I need the seal for a boat's forward hatch cover. The cover is flat plastic and must keep out rain and breaking waves, and it comes off for service.

In millimetres aft of the stem, with half-widths: the cover's corners are at 370 (144), 568 (222) and 1,092 (222), the same on both sides. Its screws stand 10 mm in from the edge, in 8.5 mm holes, at most 110 apart. The two openings below run from 412 to 656 (half-width 115) and from 706 to 1,050 (180), with upper edges rounded to a 12 mm radius.

Steel collars on the screws hold the cover exactly 4 mm above the flat coaming. In full sun the cover grows and slides a little. One per boat, so 120 a year.

The collars fix the gap, so the seal has to be soft enough for a plastic cover to close it between screws 110 mm apart. Soft closed-cell EPDM foam does that; solid rubber would bow the cover, and open-cell foam would let water through.

- **Thickness:** 6 mm, squeezed to 4. The squeezed third of its height follows unevenness in the formed deck.
- **Path:** one closed ring around both openings, 16 mm in from the cover's edge. It passes 1.75 mm inside the screw holes, so water that comes down a screw stays outside the seal.
- **Width:** 8 mm, which keeps it on the flat of the coaming, clear of the openings' rounded edges.
- **Corners:** radii of 18 mm outside and 10 inside keep the band equally wide all round.

It is laser-cut from sheet in one piece, so there are no joints to leak. It is bonded to the cover and lifts off with it.

The part in CadQuery (millimetres):

```python
"""Fore gasket."""

import cadquery as cq

COVER_R = 10
GASKET_T, GASKET_INSET, GASKET_W = 6, 16, 8  # the foam is squeezed by a third
COVERS = {"Fore": [(370, 144), (568, 222), (1092, 222)], "Mid": [(1200, 222), (1638, 222)], "Aft": [(1698, 291), (2958, 291)]}


def both_sides(points):
    return [*points, *((x, -y) for x, y in reversed(points) if y)]


def hatch_plan(half, inset, corner, height):
    """The outline through the points of its starboard half."""
    return (
        cq.Workplane("XY")
        .polyline(both_sides(half)[::-1])
        .close()
        .offset2D(-inset, "intersection")
        .extrude(height)
        .edges("|Z")
        .fillet(corner)
    )


cover = "Fore"

gasket = hatch_plan(COVERS[cover], GASKET_INSET, COVER_R + GASKET_W, GASKET_T).cut(
    hatch_plan(COVERS[cover], GASKET_INSET + GASKET_W, COVER_R, GASKET_T)
)

result = gasket
```
